- End rib of a drone's tail control surface: it closes the end and holds the two 0.5 mm skins at their spacing.
- Position: distances aft from the hinge line. A flat web's rear face is at 11 mm, and the trailing edge at 97, where the skins are bonded to each other over the last 4 mm.
- Inner faces of the skins: 14.3 mm apart at 11, 9.1 at 46 and 2.6 at 81. The section is symmetrical and the same at both ends.
- Load: air pressure on the skins. The surface is driven at its middle, so little torque reaches the ends.
- Exposed to sun and rain on its outer face.
- Each aircraft has two such surfaces, with a rib at both ends: 160 a year.

Little load reaches the ends, so the rib mainly has to keep the skins' shape and give them an edge to be bonded to. Plywood 2 mm thick does that, and the laser cuts it from sheet without a tool. The outer face is painted against the weather.

It starts 0.1 mm behind the web and is 14.0 mm deep there, which leaves 0.15 mm for glue at each skin. The two long edges are plain arcs through the front, middle and rear depths.

The length is the free choice. Carried on to the trailing edge, the wood would end in a sliver that breaks in handling. I stop it after 70 mm, where it is about 2.3 mm deep; behind that the skins soon meet.

The section is symmetrical, so one flat shape fits both ends of both surfaces.

The part in build123d (millimetres):

```python
"""Ruddervator rib."""

import math
from collections import namedtuple
from build123d import *

BOND = 0.15  # glue line
SLIP = 0.1  # gap between the web and the rib
WEB = 2
LAND = 4
RUDDER_HALF, RUDDER_HINGE = 346, 0.55
STRIP = 0.5
FLAP_WEB_X = -9
TAIL_CHORD = 212
TAIL_THICK = 19
TAIL_SKIN = 0.5
UPPER, LOWER = 1, -1
Foil = namedtuple("Foil", "nose chord camber thick skin")


def tail_foil(y=0):
    return Foil(0, TAIL_CHORD, 0, TAIL_THICK, TAIL_SKIN)


def chord_x(foil, share):
    return foil.nose - foil.skin - share * (foil.chord - foil.skin - LAND)


def mould_z(foil, x, face):
    """The inside of a skin: a NACA four-digit section."""
    u = min(max((chord_x(foil, 0) - x) / (chord_x(foil, 0) - chord_x(foil, 1)), 0), 1)
    half = 5 * foil.thick * (0.2969 * math.sqrt(u) - 0.126 * u - 0.3516 * u**2 + 0.2843 * u**3 - 0.1036 * u**4)
    return foil.camber * (1 - ((u - 0.4) / (0.4 if u < 0.4 else 0.6)) ** 2) + face * half


Flap = namedtuple("Flap", "hinge foil half")


def flap_on(foil_at, share, y, half):
    spots = [(foil_at(s), s) for s in (y, y + 1)]
    a, b = (Vector(x := chord_x(foil, share), s, mould_z(foil, x, UPPER) - BOND - STRIP / 2) for foil, s in spots)
    forward = (b - a).cross(Vector(0, 0, 1))
    return Flap(Plane(a, forward, forward.cross(b - a)).location, foil_at, half)


RUDDER = flap_on(tail_foil, RUDDER_HINGE, 0, RUDDER_HALF)


def flap_z(flap, x, y, face):
    """Where a rib or web ends under a skin, measured from the hinge."""
    spot = (flap.hinge * Pos(x, y, 0)).position
    return mould_z(flap.foil(spot.Y), spot.X, face) - spot.Z - face * BOND


def flap_section(flap, y):
    """The room behind the web of a control surface, as far as it is 2.5 deep."""
    start = FLAP_WEB_X - WEB - SLIP
    length = next(n for n in range(20, 120) if flap_z(flap, start - n, y, UPPER) - flap_z(flap, start - n, y, LOWER) < 2.5)
    with BuildSketch(Plane.XZ) as section:
        with BuildLine():
            upper, lower = (ThreePointArc(*[(x, flap_z(flap, x, y, face)) for x in (start, start - length / 2, start - length)]) for face in (UPPER, LOWER))
            Line(upper @ 0, lower @ 0)
            Line(upper @ 1, lower @ 1)
        make_face()
    return section.sketch


flap = RUDDER
y = 0

with BuildPart() as part:
    extrude(flap_section(flap, y), WEB / 2, both=True)

result = part.part
```
